A walking robot needs a shin that fits either leg. Datum: the knee axis, midway across the shin; x is sideways, y back, z up, in mm. The ankle axis is parallel, at z = −75.

At each axis a horn, 20 across, faces outward at 19.85 from the middle. It has a 7.9 pilot and four M2 threads on a 14 circle at 45°. On the inner side is a ball bearing, 8 across, from 18.95 to 22.95, flange outermost, fitted from outside. Outward is +x on the left leg and −x on the right.

Servos turn between these points. The knee's housing sweeps a 20.9 radius. The ankle's block has a flat top 39 above its axis, reaches 50 behind it, and tilts forward by up to 60°. The knee's long end swings to the rear as it bends.

Servo leads run down the outside. The knee servo stalls at 2.1 N m. 400 a year.

Both servos swing through the space behind the shin, so the piece is a fork that is closed only in front. Every end of both ears has the same holes: a reamed 8 mm seat, which takes a pilot or a bearing, and four screw holes. Each ear can then be the outer one, and one piece serves both legs.

It is 1.5 mm aluminium 5052-H32, laser cut and bent. The web's outer face stands 28 mm ahead of the axes. Its lower inner edge is 26.5 mm forward of the ankle axis and 33 mm above it. Measured square to the block's top at 60°, that is 26.5 sin 60° + 33 cos 60° = 39.4 mm, so the block passes with 0.4 mm.

A 9.5 mm lip stiffens the web's top edge and stays 26 mm from the knee axis.

The outer ear carries the knee's torque. At the waist below the knee it is about 21 mm wide, so a stall gives only 6 × 2,100 / (1.5 × 21²) = 19 MPa. Slots in both ears take a cable tie for the leads.

The model, in CadQuery:

```python
"""Shin. A slotted web with two ears; each lobe takes a horn or a bearing, so one piece serves both legs. Its origin is on the knee."""

import math
import cadquery as cq

THIN, THICK = 1.2, 1.5  # holders and body; forks and feet. The inside bend radius is one thickness
M2_CLEAR = 2.2
LEAD_IN = 0.3
HORN_FACE = 14
HORN_CIRCLE = 14
HORN_HOLES = [(HORN_CIRCLE / 2 * math.cos(a), HORN_CIRCLE / 2 * math.sin(a)) for a in map(math.radians, range(45, 360, 90))]
HOLDER_H = 23
BEARING_D = 8
BEARING_SEAT = BEARING_D  # reamed H7, for a bearing or a horn's pilot; the ear floats on the outer ring, so that a fork's width puts no load on the shaft
PIVOT_L = 3  # standoff that carries the bearing's inner ring
FORK_PLAY = 0.9  # between that standoff and the ear: a fork slides on over the horn's pilot with 0.4 to spare
EAR_GAP = PIVOT_L - THIN + FORK_PLAY  # from a holder to the ear that carries the bearing
FORK_W = HORN_FACE + HOLDER_H + EAR_GAP + 2 * THICK
FORK_FLAT = FORK_W / 2 - 2 * THICK  # half of the web, between its bends
LEG_LOBE = 11.5
SHIN_L = 75
SHIN_FRONT, SHIN_TOP, SHIN_BOTTOM, SHIN_LIP = 28, -18.5, -42, 9.5
SHIN_SLOT, SHIN_SLOT_Z = (30, 2), (-26, -32, -38)
SHIN_TIE = (-7, -31)
TIE_SLOT = (1.6, 3.2)
TIE_SPAN = 6


def outline(plane, *nodes):
    """A wire drawn counter-clockwise through corners (x, y) and round circles (x, y, r); r < 0 is a hollow. The last node is a corner."""
    radii = [n[2] if len(n) > 2 else 0 for n in nodes]

    def rim(k, heading):
        return (nodes[k][0] + radii[k] * math.sin(heading), nodes[k][1] - radii[k] * math.cos(heading))

    headings = []
    for k in range(len(nodes)):
        dx, dy = nodes[k][0] - nodes[k - 1][0], nodes[k][1] - nodes[k - 1][1]
        headings.append(math.atan2(dy, dx) + math.asin((radii[k - 1] - radii[k]) / math.hypot(dx, dy)))
    wire = plane.moveTo(*rim(-1, headings[0]))
    for k, (come, go) in enumerate(zip(headings, headings[1:] + headings[:1])):
        wire = wire.lineTo(*rim(k, come))
        if radii[k]:
            turn = (go - come) % math.copysign(math.tau, radii[k])
            wire = wire.threePointArc(rim(k, come + turn / 2), rim(k, go))
    return wire.close()


def horn_holes(z):
    """A seat for the horn's pilot, and clearance for its four screws."""
    return (
        cq.Workplane("YZ", origin=(0, 0, z))
        .circle(BEARING_SEAT / 2)
        .pushPoints(HORN_HOLES)
        .circle(M2_CLEAR / 2)
        .extrude(FORK_W / 2, both=True)
    )


def tie_slots(centre):
    """The two slots that a cable tie is threaded through."""
    return (
        cq.Workplane("YZ", origin=(0, *centre))
        .rarray(TIE_SPAN, 1, 2, 1)
        .box(*TIE_SLOT, FORK_W)
        .edges("|X")
        .fillet(0.5)
    )


half, root, top = FORK_W / 2, -SHIN_FRONT + 2 * THICK, SHIN_TOP - 2 * THICK
web_h, web_d = top - 0.5 - SHIN_BOTTOM, root + 1 + SHIN_FRONT
lip_w, lip_h = 2 * (FORK_FLAT - 0.5), SHIN_TOP - top + 1

# web, with a bend at each side
web = (
    cq.Workplane("XY", origin=(0, -SHIN_FRONT, SHIN_BOTTOM))
    .box(FORK_W, web_d, web_h, centered=(True, False, False))
    .edges("|Z and <Y")
    .fillet(2 * THICK)
    .cut(
        cq.Workplane("XY", origin=(0, -SHIN_FRONT + THICK, SHIN_BOTTOM))
        .box(FORK_W - 2 * THICK, web_d - THICK, web_h, centered=(True, False, False))
        .edges("|Z and <Y")
        .fillet(THICK)
    )
)

# lip, bent back from the top of the web
lip = (
    cq.Workplane("XY", origin=(0, -SHIN_FRONT, top - 1))
    .box(lip_w, SHIN_LIP, lip_h, centered=(True, False, False))
    .edges("<Y and >Z")
    .fillet(2 * THICK)
    .cut(
        cq.Workplane("XY", origin=(0, -SHIN_FRONT + THICK, top - 1))
        .box(lip_w, SHIN_LIP - THICK, lip_h - THICK, centered=(True, False, False))
        .edges("<Y and >Z")
        .fillet(THICK)
    )
)

shin = web.union(lip)
ear = [(root, top - 0.5), (root, SHIN_BOTTOM), (root + 2, SHIN_BOTTOM), (0, -SHIN_L, LEG_LOBE), (5, -17, -2), (0, 0, LEG_LOBE), (root + 2, top - 0.5)]
for x in (-half, half - THICK):
    shin = shin.union(outline(cq.Workplane("YZ", origin=(x, 0, 0)), *ear).extrude(THICK))

for holes in (horn_holes(0), horn_holes(-SHIN_L), tie_slots(SHIN_TIE)):
    shin = shin.cut(holes)

# lead-in on the outer face of each seat
shin = (
    shin.faces("<X or >X")
    .edges("%CIRCLE")
    .filter(lambda e: abs(e.radius() - BEARING_SEAT / 2) < 1e-4)
    .chamfer(LEAD_IN)
)

shin = shin.cut(
    cq.Workplane("XZ", origin=(0, -SHIN_FRONT, 0))
    .pushPoints([(0, z) for z in SHIN_SLOT_Z])
    .slot2D(*SHIN_SLOT)
    .extrude(-THICK)
)

result = shin
```
